This is the upper shell of a toy drone's slide-in battery pack, closed below by a floor plate. From the pack's nose at x 0, mid-width at y 0 and the plate's top at z 0, it covers a cell 38 × 20 × 7.5 mm that starts at x 6.05 and stands at z 1.85, and must let it swell by 0.5 mm; a connector 6.0 mm wide and 3.6 high faces forward at z 0. At the tail the plate's sprung latch, 13 mm wide, runs out to x 50.5, and must be kept from rising into the cell when squeezed. The body's track is 23.1 mm wide and 11.0 mm high above the plate, with a stop for the nose at y ±6.5; users pull the pack out by hand, and 200,000 are needed a year.

The shell protects a soft cell from fingers and drops, so it is an ABS box, open below and notched at both ends, which a mould core can form in one pull.

- Outside it is 22.8 mm wide and ends at z 10.9, just inside the track. With 1.05 mm walls the ceiling lies at z 9.85, 0.5 mm above the cell.
- The nose is bevelled 5.0 mm back and 3.6 mm in at each side, to find the track by feel. Enough flat nose remains to meet the stop at y ±6.5.
- A notch in front shows the connector.
- The tail notch ends 1.6 mm above the plate, so a squeezed latch meets the case before it reaches the cell.
- Over the latch a ledge 1.2 mm thick runs out to x 50.5, with two small ribs on top. Thumb and finger pinch ledge and latch, and the same grip draws the pack.

The part in FreeCAD (millimetres):

```python
"""Battery case, drawn where it sits in the drone: the pack's nose is at x -6.5 and the floor plate's top at z 12.1."""

import FreeCAD as App
import Part
from FreeCAD import Vector
from math import cos, radians, tan

WALL = 1.05
SKIN = 0.95
DRAFT = 1.0
SILL_Z = 11.1
PACK_X, PACK_END, PACK_W, PACK_H, PACK_WALL = -6.5, 39.2, 22.8, 11.85, WALL  # takes a cell of 20.5 x 39
PACK_Z = SILL_Z + 0.05
PACK_NOSE = (5.0, 3.6)  # length and width of the bevels that lead the pack in
LATCH_END = 44.0
LATCH_W = 13.0
LATCH_STOP = 1.6
GRIP_T, GRIP_RISE = 1.2, 1.6  # the ribbed ledge over the pad: a pinch frees the hook and draws the pack
PLUG_W = 6.0
PLUG_H = 3.6


def both_sides(half):
    """A symmetric outline from its right half."""
    return [(x, -y, r) for x, y, r in half] + half[::-1]


def rectangle(x0, x1, y0, y1, r=0.0):
    return [(x0, y0, r), (x1, y0, r), (x1, y1, r), (x0, y1, r)]


def bends(corners):
    """Each corner's point, radius, directions in and out, direction inward and half its turn."""
    points = [Vector(x, y, 0) for x, y, _ in corners]
    found = []
    for k, point in enumerate(points):
        come = (point - points[k - 1]).normalize()
        go = (points[(k + 1) % len(points)] - point).normalize()
        found.append((point, corners[k][2], come, go, (go - come).normalize(), come.getAngle(go) / 2))
    return found


def shrink(corners, inset, r_min=0.0):
    """A convex outline moved inward by inset, its round corners no tighter than r_min."""
    moved = []
    for point, r, _, _, inward, half_turn in bends(corners):
        p = point + inward * (inset / cos(half_turn))
        moved.append((p.x, p.y, max(r - inset, r_min) if r else 0))
    return moved


def rim(corners, z):
    """The wire through the corners (x, y, radius) of a convex outline, at height z."""
    lift = Vector(0, 0, z)
    arcs = []
    for point, r, come, go, inward, half_turn in bends(corners):
        point = point + lift
        reach = r * tan(half_turn)
        arcs.append((point - come * reach, point + inward * (r * (1 / cos(half_turn) - 1)), point + go * reach))
    edges = []
    for (start, middle, end), (onward, _, _) in zip(arcs, arcs[1:] + arcs[:1]):
        if (end - start).Length > 1e-5:
            edges.append(Part.Arc(start, middle, end).toShape())
        edges.append(Part.LineSegment(end, onward).toShape())
    return Part.Wire(edges)


def block(corners, z0, z1, inset=0.0, taper=DRAFT):
    """A solid on an outline from z0 to z1; it narrows toward z1 by the taper."""
    base = shrink(corners, inset, 0.25)
    end = shrink(base, abs(z1 - z0) * tan(radians(taper)))
    return Part.makeLoft([rim(base, z0), rim(end, z1)], True, True)


PACK_PLAN = both_sides([(PACK_X, PACK_W / 2 - PACK_NOSE[1], 1.5), (PACK_X + PACK_NOSE[0], PACK_W / 2, 1.5), (PACK_END, PACK_W / 2, 1.2)])


def case_notches():
    foot = PACK_Z + SKIN
    return [
        block(rectangle(PACK_X - 1, PACK_X + 1.5, -PLUG_W / 2, PLUG_W / 2), foot, foot + PLUG_H + 0.05, -0.1),
        block(rectangle(PACK_END - 1.5, PACK_END + 1, -LATCH_W / 2, LATCH_W / 2), foot, foot + LATCH_STOP, -0.3),  # stops the latch short of the cell
    ]


def grip_z(x):
    """Underside of the ledge over the latch's pad."""
    return PACK_Z + SKIN + LATCH_STOP + GRIP_RISE * (x - PACK_END) / (LATCH_END - PACK_END)


foot, top, root = PACK_Z + SKIN, PACK_Z + PACK_H, PACK_END - PACK_WALL / 2

case = block(PACK_PLAN, foot, top, taper=0.55)
case = case.makeChamfer(0.3, [e for e in case.Edges if e.CenterOfMass.z > top - 0.01])
case = case.cut(block(PACK_PLAN, foot, top - PACK_WALL, PACK_WALL, 0.55))

ribs = [(x - dx, grip_z(x - dx) + GRIP_T + dz) for x in (LATCH_END, LATCH_END - 2) for dx, dz in ((0.2, 0.3), (0.7, 0.45), (1.0, 0))]
profile = [(root, grip_z(PACK_END)), (PACK_END, grip_z(PACK_END)), (LATCH_END, grip_z(LATCH_END)), (LATCH_END, grip_z(LATCH_END) + GRIP_T), *ribs[:3],
           (LATCH_END - 2, grip_z(LATCH_END - 2) + GRIP_T), *ribs[3:], (root, grip_z(PACK_END) + GRIP_T)]
points = [Vector(x, -LATCH_W / 2, z) for x, z in profile]
ledge = Part.Face(Part.makePolygon(points + points[:1])).extrude(Vector(0, LATCH_W, 0))
case = case.fuse(ledge).removeSplitter()

for notch in case_notches():
    case = case.cut(notch)

result = case.removeSplitter()
Part.show(result)
```
